This part frees an optical module from its cage: drawn 2.5 mm forward by the handle, it lifts the cage's two side tabs. Datum: x from the middle, y from the nose's front, z 2.8 at the module's lower face.

- Nose: 17 wide, top z 12.9. Its sides are cut back to x 8.25 up to y 6.4, z 4.3 to 9.9, so that this part can spring in off the detent bumps. Slots for the spring tabs, open to the side and top, reach in to x 6.4, y 4.6 to 8.35, down to z 7.9.
- Pivot pins 1.5 at y 2.5, z 11.3; they stop the travel.
- Handle's crank pins, 1.4: y 4.06, z 10.21 when shut, on a 1.9 radius about the pivots, swing 85°.
- Handle's detent bumps: y 2.15, z 5.7, entering 0.25, 1.3 across there.
- Open handle presses forward, 34 N a side, at y 3.5, z 6.1 to 7.6, with arms at x 9.25 to 9.75.
- Springs 1.8 across, x ±7.4, z 8.9, end at y 7.6, 3.3 N each.
- Side grooves: z 4.15 to 9.95, floor x 7.8 from y 19.9 to 26.5; then a channel z 6.1 to 8.0 up to y 30.4.
- Tabs: tips at y 26.5, x 8.375; lift to within 0.15 of x 9.175.

50,000 a year, indoors.

Both tabs must lift together, so one piece bridges the nose and sends an arm down each side. It is 0.5 mm quarter-hard stainless 304 strip from a progressive die, with 0.5 mm inside bends, 0.25 mm at the lugs.

Each arm steps in 0.8 mm to pass under the resting tab, then rises on a 30° ramp. The ramp takes 1.4 mm of the 2.5 mm travel, and the flat behind it stands at x 9.15, 0.025 mm below the side. Past y 26.1 the arm narrows to a 1.6 mm finger for the channel.

The cheek has a slot open to the front for the pivot pin; its end is the travel stop. An upright slot, 1.6 mm wide, lets the crank pin rise and fall while it draws the slider. A 1.3 mm hole takes the detent bump.

A lug 1.2 mm long, bent out of the cheek, stops the open handle: 34 / (1.2 x 0.5) = 57 MPa in shear. The die can't form a square root, so the lug has a 0.25 mm inside bend, half the strip's thickness and as tight as quarter-hard 304 goes. A slot about 0.5 mm wide frees it up to z 7.3, where the bend begins; its tip stands at x 9.9, 0.15 mm past the handle's arm. The push, at x 9.5, also twists the root, whose middle is at x 8.9: 34 x 0.6 = 20 N mm. At 0.577 x 515 = 297 MPa in shear, the root yields right through only at 297 x 0.5² x (3 x 1.2 - 0.5) / 6 = 38 N mm.

Tabs bent down from the bridge meet the springs. Each is 1.5 mm wide and takes 3.3 N at 4.45 mm from the bridge: 3.3 x 4.45 / (1.5 x 0.5² / 6) = 235 MPa in bending. Annealed 304 yields from 205 MPa, so the strip is quarter-hard, which yields from 515 MPa.

CAD program (CadQuery, mm):

```python
"""Slider, of quarter-hard stainless 304 strip."""

from math import radians, sin, tan
import cadquery as cq

BODY_W = 18.35
BODY_H = 8.5
BASE_Z = 2.8
MID_Z = BASE_Z + BODY_H / 2
NOSE_X = 8.5
NOSE_Z1 = 12.9
STRIP_T, BEND_R, CHEEK_GAP, BAIL_GAP = 0.5, 0.5, 0.15, 0.1
PIVOT_Y, PIVOT_Z = 2.5, 11.3
CRANK, CRANK_ANGLE, SWING = 1.9, 55, 85
CAM_Y = CRANK * sin(radians(CRANK_ANGLE))
STROKE = CAM_Y + CRANK * sin(radians(SWING - CRANK_ANGLE))
JOURNAL_D = 1.5
PIN_PLAY = 0.1
CAM_D = 1.4
CAM_PLAY = 0.2
DIMPLE_Y, DIMPLE_Z, DIMPLE_D, DIMPLE_H = -0.35, -5.6, 0.8, 0.35  # about the pivot; holds the bail shut
DETENT_D = DIMPLE_D + 2 * (DIMPLE_H - BAIL_GAP)
STOP_Y, STOP_Z, STOP_W, STOP_L, STOP_R = 6, 6.8, 1.2, 1, 0.25  # lug on each cheek, which the open bail's beak meets, and its inside bend
CHEEK_X = NOSE_X + CHEEK_GAP
BRIDGE_Z = NOSE_Z1 + 0.2
BRIDGE_Y0, BRIDGE_Y1 = 0.8, 7
SCOOP_X0, SCOOP_X1, SCOOP_Y, SCOOP_R = 5, 6.7, 3.3, 1
ARM_H, ARM_END, FINGER_H, FINGER_END = 5.4, 26.1, 1.6, 30
ARM_Z0, ARM_Z1 = MID_Z - ARM_H / 2, MID_Z + ARM_H / 2
JOG, JOG_ANGLE, JOG_IN_Y, JOG_OUT_Y = 0.8, 30, 22.4, 26.8
SLOPE, SLOPE_Y, TIP_Y = 0.3, 18.4, 29.15  # room for a long cage tab, and the finger's tip turned in
RUN = 1 / tan(radians(JOG_ANGLE))
ARM_PATH = [(0, BRIDGE_Y1), (0, SLOPE_Y), (SLOPE, JOG_IN_Y), (JOG, JOG_IN_Y + (JOG - SLOPE) * RUN), (JOG, JOG_OUT_Y),
            (0, JOG_OUT_Y + JOG * RUN), (0, TIP_Y), ((FINGER_END - TIP_Y) / RUN, FINGER_END)]  # depth, y
GUSSET_Y, GUSSET_Z, CORNER_R = 8.6, 12, 0.25
TAB_X0, TAB_X1, TAB_Y, TAB_Z = 6.6, 8.1, 7.6, 8.2


def outline(corners):
    """A sketch through corners (u, v) or (u, v, radius)."""
    sketch = cq.Sketch().polygon([c[:2] for c in [*corners, corners[0]]])
    for u, v, radius in (c for c in corners if len(c) == 3):
        sketch = sketch.reset().vertices(cq.selectors.NearestToPointSelector((u, v, 0))).fillet(radius)
    return sketch.reset()


def both_sides(corners):
    """The corners of a right half, and their mirror image."""
    return [*corners, *[(-c[0], *c[1:]) for c in reversed(corners)]]


def block(x, y, z):
    """A box between two values on each axis."""
    return cq.Workplane("XY", origin=(x[0], y[0], z[0])).box(x[1] - x[0], y[1] - y[0], z[1] - z[0], centered=False)


def strip(points, thickness=STRIP_T, radius=BEND_R):
    """The section of a bent strip along its middle line."""
    points = [cq.Vector(*p) for p in points]
    ways = [(b - a).normalized() for a, b in zip(points, points[1:])]
    right, left = [], []
    for p, a, b in zip(points, [ways[0], *ways], [*ways, ways[-1]]):
        shift = (a + b).cross(cq.Vector(0, 0, 1)) * (thickness / 2 / (1 + a.dot(b)))
        turn = a.cross(b).z
        if turn == 0:  # an end of the strip
            right_r, left_r = (), ()
        elif turn > 0:
            right_r, left_r = (radius + thickness,), (radius,)
        else:
            right_r, left_r = (radius,), (radius + thickness,)
        right.append((p.x + shift.x, p.y + shift.y, *right_r))
        left.append((p.x - shift.x, p.y - shift.y, *left_r))
    return outline([*right, *reversed(left)])


def cheek_slots():
    """Side view of the pivot's open slot, whose end stops the slider, and of the upright slot in which the cam pin runs."""
    r, cam_r = (JOURNAL_D + PIN_PLAY) / 2, (CAM_D + CAM_PLAY) / 2
    end, cam, bottom = PIVOT_Y + STROKE + JOURNAL_D / 2, PIVOT_Y + CAM_Y, PIVOT_Z - CRANK - cam_r
    return [(BRIDGE_Y0 - 0.5, PIVOT_Z + r), (end, PIVOT_Z + r, r - 0.05), (end, PIVOT_Z - r, r - 0.05), (cam + cam_r, PIVOT_Z - r),
            (cam + cam_r, bottom, cam_r - 0.05), (cam - cam_r, bottom, cam_r - 0.05), (cam - cam_r, PIVOT_Z - r, CORNER_R), (BRIDGE_Y0 - 0.5, PIVOT_Z - r)]


def cheek_outline():
    """Side view of a cheek and its arm."""
    low, high, top, r = MID_Z - FINGER_H / 2, MID_Z + FINGER_H / 2, BRIDGE_Z + STRIP_T, CORNER_R
    return [(BRIDGE_Y0, top), (BRIDGE_Y0, ARM_Z0, 2 * r), (ARM_END, ARM_Z0, r), (ARM_END, low, r), (FINGER_END, low, r), (FINGER_END, high, r),
            (ARM_END, high, r), (ARM_END, ARM_Z1, r), (GUSSET_Y, ARM_Z1, 2 * r), (BRIDGE_Y1, GUSSET_Z, 2 * r), (BRIDGE_Y1, top)]


x, z = CHEEK_X + STRIP_T / 2, BRIDGE_Z + STRIP_T / 2

# half the bridge, and its cheek
slider = (
    cq.Workplane("XZ", origin=(0, BRIDGE_Y1, 0))
    .placeSketch(strip([(0, z), (x, z), (x, ARM_Z0)]))
    .extrude(BRIDGE_Y1 - BRIDGE_Y0)
)
# arm: it steps into the latch pocket, and its finger rises again to lift the cage's tab, with the tip turned in
arm = (
    cq.Workplane("XY", origin=(0, 0, ARM_Z0))
    .placeSketch(strip([(x - depth, y) for depth, y in ARM_PATH]))
    .extrude(GUSSET_Z + CORNER_R - ARM_Z0)
)
side = cq.Workplane("YZ").placeSketch(outline(cheek_outline())).extrude(BODY_W)
slots = cq.Workplane("YZ").placeSketch(outline(cheek_slots())).extrude(BODY_W)
detent = cq.Workplane("YZ").center(PIVOT_Y + DIMPLE_Y, PIVOT_Z + DIMPLE_Z).circle(DETENT_D / 2).extrude(BODY_W)
# the lug's window leaves a slot round it, about as wide as the strip is thick, up to where its bend begins
window = block((0, BODY_W), (STOP_Y - STOP_W - STRIP_T, STOP_Y + STRIP_T), (STOP_Z - STOP_L - STOP_R, STOP_Z + STRIP_T / 2 + STOP_R))
slider = slider.union(arm).intersect(side).cut(slots).cut(detent).cut(window)
# lug that stops the open bail, bent out of the cheek
lug = (
    cq.Workplane("XZ", origin=(0, STOP_Y, 0))
    .placeSketch(strip([(x, STOP_Z + STOP_L), (x, STOP_Z), (x + STOP_L, STOP_Z)], radius=STOP_R))
    .extrude(STOP_W)
)
slider = slider.union(lug)
# tab on which the spring bears
tab = (
    cq.Workplane("YZ", origin=(TAB_X0, 0, 0))
    .placeSketch(strip([(BRIDGE_Y1, z), (TAB_Y + STRIP_T / 2, z), (TAB_Y + STRIP_T / 2, TAB_Z)]))
    .extrude(TAB_X1 - TAB_X0)
)
slider = slider.union(tab).mirror("YZ", union=True)
# scoop in the bridge's front edge
scoop = (
    cq.Workplane("XY", origin=(0, 0, BRIDGE_Z))
    .placeSketch(outline(both_sides([(SCOOP_X1 + 1, 0), (SCOOP_X1 + 1, BRIDGE_Y0), (SCOOP_X1, BRIDGE_Y0, SCOOP_R), (SCOOP_X0, SCOOP_Y, SCOOP_R)])))
    .extrude(STRIP_T)
)

result = slider.cut(scoop)
```
